On a dredging head, the front edge of one end plate meets stones and rubble first. It needs a sacrificial edge that a fitter can change on site. 60 a year.

Measure from the line of three M8 bolt holes that runs along the plate's front edge.
- The holes are at 88, 58 and -102 along the line. Zero is level with the screw's axis.
- The plate is 9.5 mm thick, and its edge lies 13 mm ahead of the line. The edge runs from 143 at the top down to -183, just above the bed.
- A round bearing cap, 144 mm across, is bolted to the same face, centred 66 mm behind the line. It must stay on during the change.
- The new edge must stand at least 8 mm ahead of the plate's.
- The tracks can push with 3 kN, spread along the edge.

A flat strip on three bolts is the simplest thing to change, and a depot can cut a spare itself. It is laser-cut from 6.35 mm S235, 316 mm long and 36 mm wide, with 9 mm holes.

It reaches 24 mm ahead of the bolt line, so 11 mm stand in front of the plate. The rest lies flat on the plate.

The bearing cap would overlap it, so its rear edge has an arc of 73 mm radius, 1 mm clear of the cap. That leaves 17 mm of width at the narrowest place, which decides its strength. The push is 3000 / 316 = 9.5 N/mm. Between the bolts 160 mm apart, it bends the strip with 9.5 × 160² / 8 = 30 N m. The modulus is 306 mm³, so the stress is about 100 MPa.

Wear narrows that place. With 5 mm gone, the modulus is 6.35 × 12² / 6 = 152 mm³ and the stress about 200 MPa. With 6 mm gone it is about 240 MPa, and S235 yields at 235. So the fitter changes the strip when 5 mm have worn off beside the cap. There, 6 mm still stand in front of the plate.

If one stone took the whole 3 kN at that place, the strip could bend back onto the cap. For a wear part I accept that.

The plate's edge sets the length. A strip that ended 16 mm past the outer bolts, at -118, would leave the lowest 65 mm of that edge bare, where it meets the bed first. At the top it would end at 104 and leave 39 mm bare. So the strip runs from 138 down to -178, and stops 5 mm short of the plate's edge at both ends. The 76 mm below the last bolt bend the strip with 9.5 × 76² / 2 = 27 N m. It has its full width there, so the stress across the bolt hole is only about 25 MPa.

CAD program (CadQuery, mm):

```python
"""Edge strip."""

import cadquery as cq

DECK_T = 6.35
CLEAR = {3: 3.4, 5: 5.5, 6: 6.6, 8: 9, 10: 11, 12: 13.5, 16: 16.5}  # clearance holes, by thread size
STRIP_BOLT_U, STRIP_BOLT_WS, STRIP_W = -66, (88, 58, -102), 36
STRIP_ENDS = (138, -178)  # the plate's edge runs from 143 to -183
CAP_D = 144


def make_edge_strip():
    top, low = STRIP_ENDS
    return (
        cq.Workplane("XY")
        .moveTo(12 - STRIP_W / 2, (top + low) / 2)
        .rect(STRIP_W, top - low)
        .extrude(DECK_T)
        .edges("|Z")
        .fillet(4)
        .faces(">Z")
        .workplane(origin=(0, 0, 0))
        .moveTo(-STRIP_BOLT_U, 0)
        .circle(CAP_D / 2 + 1)  # clears the bearing cap
        .cutThruAll()
        .pushPoints([(0, w) for w in STRIP_BOLT_WS])
        .hole(CLEAR[8])
    )


result = make_edge_strip()
```
